Carries the gearmotor that rolls a robot's gripper. Datum: the roll axis, y left, z up.
- Side cheeks: inner faces at y ±63, with two screws each at z −8 and 22.
- Folded covers leave z −61.5 to 57 free. Above z 35 and below z −39 only y ±59 is free.
- Gearmotor at y 36.1, z −36.1: 22 mm pilot, four M4 on a 34 mm circle, 15 N m. Its pinion's far end runs in a bush in a nose plate 46 mm ahead, so the two must line up within 0.03 mm.
- Two posts on the nose plate end in 7.97 mm spigots at (32, 40) and (−38, −38).
- A 22 mm slip ring passes on the axis. Its 10 mm wide tang reaches z 15 and must be kept from turning, but loosely.
- Two M5 spacers for a rear wall, at (−46, −51) and (14, 42).
- 40 a year.

The pinion's alignment comes first. The two spigots locate this plate on the nose plate, and the 22 mm hole locates the gearmotor, so the spigots' 8 mm holes are reamed and the 22 mm hole is bored in one set-up on the mill, held to 0.03 mm. The outline is laser-cut from 10 mm 6061 plate, since nothing touches it except at the cheeks; there its two edges are cut 0.5 mm proud and milled in the same set-up as the holes, 63 mm to each side of the roll axis, so that the cheeks don't pull the plate against its spigots.

The cheeks' M5 screws enter the plate's edges. At 10 mm thick, 2.5 mm of metal remains at each side of the thread.

Only the middle of the plate, from z −38 to 32, reaches the full 126 mm between the cheeks. Above and below, it steps in to pass the covers' flanges.

The gearmotor's pilot sits in a 22 mm hole, and its screws pass 4.5 mm holes from the front.

The slip ring passes a 24 mm hole with 1 mm all round. A slot 10.6 mm wide runs up from it to z 17 and holds the tang with 0.6 mm of play, so the ring follows its rotor and isn't strained.

CAD program (OpenSCAD, mm):

```openscad
// Bulkhead. Carries the roll gearmotor; the slip ring's tang lies loosely in its slot.

$fn = 96;
eps = 0.01;

M4_CLEAR = 4.5;
M5_PITCH = 0.8;

HEAD_Y = 63;
BULKHEAD_T = 10;
BULKHEAD_SCREW_Z = [-8, 22];
HEAD_PILLARS = [[-46, -51], [14, 42]];
ROLL_POSTS = [[32, 40], [-38, -38]];
POST_SPIGOT = 8;
ROLL_MODULE = 1.5;
ROLL_TEETH = 51;
ROLL_PINION = 17;
ROLL_MOTOR_ANGLE = -45;
ROLL_MOTOR_AT = polar(ROLL_MODULE * (ROLL_TEETH + ROLL_PINION) / 2, ROLL_MOTOR_ANGLE);
ROLL_MOTOR_SCREWS = [for (k = [0:3]) polar(34 / 2, 45 + 90 * k)];
CAPSULE_TANG = 10;

half = [[54, -61], [58, -38], [HEAD_Y, -38], [HEAD_Y, 32], [54, 32], [40, 52]];

function polar(radius, angle) = radius * [cos(angle), sin(angle)];

module rounded(radius) {
    offset(r = radius) offset(delta = -radius) children();
}

module holes(points, diameter) {
    for (p = points) translate(p) circle(d = diameter);
}

// The outer corners are rounded, but the ears at the sides stay sharp.
module outline() {
    rounded(5)
        polygon(concat(half, [for (k = [len(half) - 1:-1:0]) [-half[k][0], half[k][1]]]));
    translate([-HEAD_Y, -38]) square([2 * HEAD_Y, 32 + 38]);
}

// Blind threads, drilled two pitches deeper, that end in the drill's point.
module tapped(size, pitch, depth) {
    drill = size - pitch;
    drilled = depth + 2 * pitch;
    rotate_extrude()
        polygon([
            [0, eps], [size / 2, eps], [size / 2, -depth],
            [drill / 2, -depth], [drill / 2, -drilled],
            [0, -drilled - 0.3 * drill]
        ]);
}

difference() {
    rotate([90, 0, 90])
        linear_extrude(BULKHEAD_T)
            difference() {
                outline();
                circle(d = 24);
                translate([-(CAPSULE_TANG + 0.6) / 2, 0])
                    rounded(2) square([CAPSULE_TANG + 0.6, 17]);
                holes(ROLL_POSTS, POST_SPIGOT);
                holes(HEAD_PILLARS, 5);
                translate(ROLL_MOTOR_AT) {
                    circle(d = 22);
                    holes(ROLL_MOTOR_SCREWS, M4_CLEAR);
                }
            }
    for (hand = [-1, 1], z = BULKHEAD_SCREW_Z)
        translate([BULKHEAD_T / 2, hand * HEAD_Y, z])
            rotate([-90 * hand, 0, 0])
                tapped(5, M5_PITCH, 13);
}
```
